When a mower drives into its dock, 3 A has to pass from a sprung dock contact into the chassis through this part, several times a day, in damp air. The datum is an M4 screw hole in the flat underside of the chassis floor; the floor ends 14 mm ahead of it with a rounded edge of 5 mm, two ribs 2 mm deep stand 12.4 mm apart beside the hole, and the dock's head arrives level from the front, a few millimetres high or low, to press upward with 3 N some 20 to 35 mm ahead of the hole, at most 1 mm below the floor. Two per mower make 100,000 a year.

The part is a conductor and a stiff spring at once, so I stamp and bend it from 0.76 mm phosphor bronze and plate it with 5 µm of nickel against corrosion.

The strip is 12 mm wide and fits between the ribs, which keep it from turning on its single screw. It runs flat for 36 mm ahead of the 4.3 mm hole. Then it bends up by 40° for 14 mm, a ramp 9 mm high that guides a head arriving too high under the flat part.

The free length past the floor's support is about 27 mm. Pressed with 3 N at its end, it bends with 81 N mm, or 70 MPa, and gives about 0.4 mm, far below what the bronze stands. The bend has a 3 mm inner radius, four times the thickness, so it doesn't crack.

CAD program (CadQuery, mm):

```python
"""Charging contact. The dock's head comes from the front, which is -x, and slides under the ramp.

The screw hole is at x = y = 0. The strip's underside is z = 0, so the floor's underside lies at z = CONTACT_T.
"""

import math
import cadquery as cq


def tan(degrees):
    return math.tan(math.radians(degrees))


def polar(r, degrees, centre=(0, 0)):
    return centre[0] + r * math.cos(math.radians(degrees)), centre[1] + r * math.sin(math.radians(degrees))


CLEAR = 4.3
CONTACT_W = 12
CONTACT_T = 0.76
CONTACT_REACH, CONTACT_RAMP, CONTACT_BEND, CONTACT_R = 36, 14, 40, 3

knee = (-CONTACT_REACH, CONTACT_T / 2)
tip = polar(CONTACT_RAMP, 180 - CONTACT_BEND, knee)

# The bend's sharp corners (x, z), before rounding
shift = CONTACT_T / 2 * tan(CONTACT_BEND / 2)
inner = (knee[0] + shift, CONTACT_T)
outer = (knee[0] - shift, 0)

contact = (
    cq.Workplane("XZ")
    .polyline([
        (7, 0),
        (7, CONTACT_T),
        inner,
        polar(CONTACT_T / 2, 90 - CONTACT_BEND, tip),
        polar(CONTACT_T / 2, 270 - CONTACT_BEND, tip),
        outer,
    ])
    .close()
    .extrude(CONTACT_W / 2, both=True)
)

# Round the bend, with the same centre inside and outside
contact = (
    contact
    .edges("|Y").edges(cq.selectors.NearestToPointSelector((inner[0], 0, inner[1])))
    .fillet(CONTACT_R)
    .edges("|Y").edges(cq.selectors.NearestToPointSelector((outer[0], 0, outer[1])))
    .fillet(CONTACT_R + CONTACT_T)
)

# Screw hole
contact = contact.cut(cq.Workplane("XY").circle(CLEAR / 2).extrude(CONTACT_T))

result = contact
```
